The turning cover over a lock's keyways needs a fixed pivot that also keeps it from being lifted off, with no fastener within reach from outside. Taking the cover's axis and the door's face as datum, the cover has an 8.6 mm bore between z 32.5 and 34, and above that a round recess of 8.25 mm radius up to z 35; the dish below offers a seat from z 32 down to z 27, 8.4 mm in diameter with flats 6.4 mm apart, and a 3.4 mm hole in its floor, which is 2.2 mm thick and can be reached from behind. Both neighbours are painted, users must see that the cover turns both ways, and 20,000 a year are wanted.

The pivot is a small zinc die casting, parted under its head and powder coated like its neighbours.

The head has a 7.8 mm radius and starts at z 34.3. That leaves 0.3 mm over the cover's flange, so the paint does not bind, while the head overlaps the 8.6 mm bore all round and holds the cover down. The stem under it is 8 mm where the cover turns.

Below z 32.5 the stem has two flats 6 mm apart. They drop into the dish's seat, so that turning the cover cannot unscrew the hub. An M3 thread, 6.5 mm deep, opens at the stem's end, and its screw comes from behind. The front is closed.

Two curved arrows, sunk 0.3 mm into the head, show that the cover turns both ways. The second is the first's mirror image across the plane x = 0, since a copy rotated by 180° would point counter-clockwise like the first. The two meet at their broad ends and make one mark with a point each way, whichever way round the flats go into the seat. They come out of the die as cast.

The part in FreeCAD (millimetres):

```python
"""Hub."""

from math import cos, radians, sin, sqrt, tan
import FreeCAD as App
import Part
from FreeCAD import Vector

FACE_Z = 32
HUB_TAP = (3, 2.5, 6.5, 7.3)
UNDER_Z = FACE_Z + 0.5
MARK = 0.3
HEIGHT, HUB_R, HUB_Z, ARROW_R = 36, 7.8, 34.3, 5.5
STEM_D = 8
STEM_FLATS = 6
STEM_Z = 27


def polar(r, angle):
    return r * cos(radians(angle)), r * sin(radians(angle))


def turned(profile):
    """Revolve a closed (radius, z) profile about the z axis."""
    points = [Vector(r, 0, z) for r, z in profile]
    face = Part.Face(Part.makePolygon(points + points[:1]))
    return face.revolve(Vector(0, 0, 0), Vector(0, 0, 1), 360)


def tapped_hole(size, drill, thread_depth, depth):
    """A blind thread that runs from z = 0 toward +z."""
    return turned([
        (0, 0),
        (size / 2, 0),
        (size / 2, thread_depth),
        (drill / 2, thread_depth),
        (drill / 2, depth),
        (0, depth + 0.3 * drill),
    ])


def double_d(z, diameter, flats):
    r, x = diameter / 2, flats / 2
    y = sqrt(r**2 - x**2)
    a, b = Vector(x, -y, z), Vector(x, y, z)
    c, d = Vector(-x, y, z), Vector(-x, -y, z)
    return Part.Wire([
        Part.LineSegment(a, b).toShape(),
        Part.Arc(b, Vector(0, r, z), c).toShape(),
        Part.LineSegment(c, d).toShape(),
        Part.Arc(d, Vector(0, -r, z), a).toShape(),
    ])


def hub_casting():
    hub = turned([
        (0, UNDER_Z),
        (STEM_D / 2 - 0.04, UNDER_Z),
        (STEM_D / 2, HUB_Z),
        (HUB_R, HUB_Z),
        (HUB_R - 0.05, HEIGHT),
        (0, HEIGHT),
    ])
    rim = [e for e in hub.Edges if e.BoundBox.ZMin > HEIGHT - 0.01]
    hub = hub.makeFillet(0.5, rim)

    # flats keep it from turning
    draft = (UNDER_Z - STEM_Z) * tan(radians(0.8))
    stem = Part.makeLoft([
        double_d(UNDER_Z, STEM_D - 0.08, STEM_FLATS),
        double_d(STEM_Z, STEM_D - 0.08 - 2 * draft, STEM_FLATS - 2 * draft),
    ], True)

    # both halves of the arrow in one outline
    x, y = polar(ARROW_R, 240)
    left, right = Vector(x, y, HEIGHT), Vector(-x, y, HEIGHT)
    notch = Vector(0, 2.4, HEIGHT)
    outline = Part.Wire([
        Part.Arc(left, Vector(0, ARROW_R, HEIGHT), right).toShape(),
        Part.Arc(right, Vector(3.6, -0.5, HEIGHT), notch).toShape(),
        Part.Arc(notch, Vector(-3.6, -0.5, HEIGHT), left).toShape(),
    ])
    arrow = Part.Face(outline).extrude(Vector(0, 0, -MARK))
    return hub.fuse(stem).cut(arrow)


result = hub_casting().cut(tapped_hole(*HUB_TAP).translated(Vector(0, 0, STEM_Z)))
Part.show(result)
```
